Our robot's last axis needs a tool face to ISO 9409-1, 160 mm bolt circle, between the reducer's output and the customer's gripper. It carries 180 kg and turns it with up to 1,800 N·m.

Angles count from one radial line, anticlockwise seen from the reducer. On the reducer side are a 100 mm spigot, 6 mm high, and six M10 threads on a 124 mm circle at 30 degrees and every 60 after. On the tool side are a 100 mm spigot of 6 mm, M12 screws on the 160 mm circle at every 30 degrees except 30 itself, and a 12 mm dowel in that place. The tool's face is flat and covers everything. A 6 mm pin pushed in radially at 90 degrees marks zero.

The disc may be 18 mm thick and 212 mm across at most. Behind it, 2 mm from its reducer side, stands the reducer's fixed case, a ring from 150 to 212 mm across. 600 a year.

A plain disc of C45, 200 mm across and 16 mm thick, turned and then drilled in a jig. Its 100 mm bore goes right through, so one cut centres both the reducer's spigot and the tool's; together they fill 12 of the 16 mm.

The eleven M12 threads also go through, with up to 16 mm of engagement, or 1.3 diameters. A screw that reaches 18 mm in strikes the reducer's fixed case: it feels tight while the gripper is loose, and it can jam the axis. The robot's manual must therefore limit the depth to 16 mm. The reamed dowel hole takes the twelfth place. It goes through as well, so the same limit holds for the dowel.

The M10 heads must lie below the tool face. Pockets 17 mm wide and 10.5 mm deep sink them by 0.5 mm and leave 5.5 mm of steel under each head. The wall is then only 3.5 mm to the bore and to the M12 threads.

The six screws pass the torque by friction: 1,800/0.062 = 29 kN. At a coefficient of 0.15 that is 32 kN of preload each, so they must be grade 10.9 or better. A radial hole, 8 mm deep in the rim, takes the zero pin. The disc is blackened.

CAD program (CadQuery, mm):

```python
"""Turning disc. The tool's face is z = 0, the reducer's z = 16; angles count from +x."""

from math import cos, radians, sin
import cadquery as cq

CLEAR = {3: 3.4, 4: 4.5, 5: 5.5, 6: 6.6, 8: 9, 10: 11, 12: 13.5, 16: 17.5, 20: 22}
LEAD_IN = 0.8

DISC_D, DISC_WIDTH = 200, 16
DISC_SCREWS_D = 124
TOOL_HOLES_D, TOOL_PILOT = 160, 100  # ISO 9409-1-160-11-M12
TOOL_DOWEL = (TOOL_HOLES_D / 2 * cos(radians(30)), TOOL_HOLES_D / 2 * sin(radians(30)))

# The ring; sharp edges are broken
disc = (
    cq.Workplane("XY")
    .circle(DISC_D / 2)
    .circle(TOOL_PILOT / 2)
    .extrude(DISC_WIDTH)
    .edges("%CIRCLE")
    .chamfer(LEAD_IN)
)

# Tool holes and dowel
disc = (
    disc.polarArray(TOOL_HOLES_D / 2, 60, 300, 11)
    .circle(12 / 2)
    .cutThruAll()
    .moveTo(*TOOL_DOWEL)
    .circle(12 / 2)
    .cutThruAll()
)

# Disc screws, heads sunk in the tool's face
disc = (
    disc.polarArray(DISC_SCREWS_D / 2, 30, 360, 6)
    .circle(17 / 2)
    .cutBlind(10.5)
    .polarArray(DISC_SCREWS_D / 2, 30, 360, 6)
    .circle(CLEAR[10] / 2)
    .cutThruAll()
)

# Blind hole in the rim, with a drill point
r, d, depth = DISC_D / 2, 6, 8
blind = (
    cq.Workplane("YZ", origin=(0, 0, DISC_WIDTH / 2))
    .polyline([(r, 0), (r, d / 2), (r - depth, d / 2), (r - depth - 0.3 * d, 0)])
    .close()
    .revolve(360, (0, 0), (1, 0))
)

result = disc.cut(blind)
```
